Please design the front cover of the control cabinet on our lifting machine. The cabinet is an open-fronted sheet box. Measured from the middle of its front opening, the clear inside is 517 high and 357 wide, and the two side walls are 1.5 thick, so the outside is 360 wide. Floor and roof end in the same front plane as the walls. Each has two 5.5 mm holes, 12 behind that plane and 140 to either side of the middle. The floor also has a notch in the middle, 70 wide and 18 deep, so that a hand can get at the cover from below.

An electrician takes the cover off alone and sets it down; it carries no load but its own weight. It has to keep workshop dust and fingers out at the front. The cabinet is painted, and holds 230 V gear. An earth lead from its wall ends in an M5 ring terminal, and is long enough for the cover to be set down. It goes on a stud on the cover's inside, 108 to the left of the middle and 162 below it, seen from the front. Quantity: 40 a year.

A flat sheet would need a frame to screw to. Folding a lip at top and bottom stiffens the cover and gives the screws something to hold, so it is one laser-cut blank of 1.5 mm DC01 with two bends.

The lips are 26 deep over the face and slide inside floor and roof. They are 356 wide, which leaves 0.5 mm to each side wall. The face is 360 wide and closes on the walls' front edges, except in the last 5 mm at each corner, where the bends begin.

Each lip has two 6.4 mm holes for pressed-in M5 nuts, 13.5 behind the face's outside, in line with the cabinet's holes. The screws then go in from above and below, and none shows on the face. To pull the cover off, an 8 wide slot in the lower lip, over the floor's notch, would take only the tips of the fingers, which are about 15 thick. A wider slot would let them in to the 230 V gear. So the lip is whole and closes the notch, and the face has two 5.5 holes, 120 apart across its middle, for a bought bow handle with M5 threads. The handle's two M5 x 10 screws go in from inside, each with a serrated washer that bites through the paint, so that a metal handle is earthed with the cover.

If the lips filled the 517 height, paint on the four faces that meet, about 0.08 on each, would make the cover some 0.3 too high to go in. So the height over the lips is 516, which leaves some 0.7 of play after painting, and the bends are held to the minus side.

The earth stud isn't in the model. It is an M5 x 12 weld stud, put on before painting, and its thread and flange are kept bare. The cover must not be used without it, since paint can keep the screws from earthing it.

The model, in FreeCAD:

```python
"""Cabinet cover. The origin is the middle of the face's outside, 1.5 before the plane of the cabinet's opening; x points up, y into the cabinet, and z to the left, seen from the front."""

import math
import FreeCAD as App
import Part
from FreeCAD import Vector

PLATE = 12  # a plate behind the cabinet; it cancels out below
RECESS_X = 75
COLUMN_X = RECESS_X + PLATE
SHEET = 1.5
SHEET_R = 2
CABINET_D, CABINET_Y, CABINET_Z = 185, (-92, 268), (642, 1162)
HANDLE_PITCH, HANDLE_HOLE = 120, 5.5  # for a bought bow handle with M5 threads, screwed on from inside


def plain(at, way, d, depth):
    return [Part.makeCylinder(d / 2, depth, Vector(*p), Vector(*way)) for p in at]


def block(x, y, z):
    """A box between two limits on each axis."""
    return Part.makeBox(x[1] - x[0], y[1] - y[0], z[1] - z[0], Vector(x[0], y[0], z[0]))


def channel(width, depth, t, r):
    """A sheet's U section: its web's outside lies on y = 0 and its legs rise to y = depth."""
    outer, inner = width / 2, width / 2 - t
    bend = r + t
    c = outer - bend
    k = math.sqrt(0.5)

    def line(x1, y1, x2, y2):
        return Part.LineSegment(Vector(x1, y1, 0), Vector(x2, y2, 0)).toShape()

    def corner(side, radius):
        return Part.Arc(
            Vector(side * (c + radius), bend, 0),
            Vector(side * (c + radius * k), bend - radius * k, 0),
            Vector(side * c, bend - radius, 0),
        ).toShape()

    return Part.Face(Part.Wire([
        line(-outer, depth, -outer, bend),
        corner(-1, bend),
        line(-c, 0, c, 0),
        corner(1, bend),
        line(outer, bend, outer, depth),
        line(outer, depth, inner, depth),
        line(inner, depth, inner, bend),
        corner(1, r),
        line(c, t, -c, t),
        corner(-1, r),
        line(-inner, bend, -inner, depth),
        line(-inner, depth, -outer, depth),
    ]))


CABINET_W, CABINET_H, CABINET_MID = CABINET_Y[1] - CABINET_Y[0], CABINET_Z[1] - CABINET_Z[0], sum(CABINET_Y) / 2
WRAP_D = CABINET_D - SHEET
WRAP_H = CABINET_H - 2 * SHEET
COVER_SCREWS_X, COVER_SCREWS_Y = COLUMN_X + WRAP_D - 12, (CABINET_Y[0] + 40, CABINET_Y[1] - 40)
CLINCH_D = 6.4  # self-clinching nut M5
COVER_LIP, COVER_W, COVER_NOTCH = 26, CABINET_W - 2 * SHEET - 1, 2 * SHEET + SHEET_R
COVER_H = WRAP_H - 1  # over the lips; paint takes up 0.3 of the play, so the bends are held to the minus side
HANDLE_HOLES = plain([(0, 0, s * HANDLE_PITCH / 2) for s in (-1, 1)], (0, 1, 0), HANDLE_HOLE, SHEET)
COVER_NUTS = [plain([(s * COVER_H / 2, COLUMN_X + CABINET_D - COVER_SCREWS_X, y - CABINET_MID) for y in COVER_SCREWS_Y], (-s, 0, 0), CLINCH_D, SHEET) for s in (-1, 1)]

section = channel(COVER_H, COVER_LIP, SHEET, SHEET_R)
cover = section.translated(Vector(0, 0, -COVER_W / 2)).extrude(Vector(0, 0, COVER_W))
face = block((COVER_NOTCH - COVER_H / 2, COVER_H / 2 - COVER_NOTCH), (0, SHEET), (-CABINET_W / 2, CABINET_W / 2))  # the face is wider than the lips, and closes on the side walls' front edges
cover = cover.fuse(face).removeSplitter()
for holes in (*COVER_NUTS, HANDLE_HOLES):
    for hole in holes:
        cover = cover.cut(hole)

result = cover
Part.show(result)
```
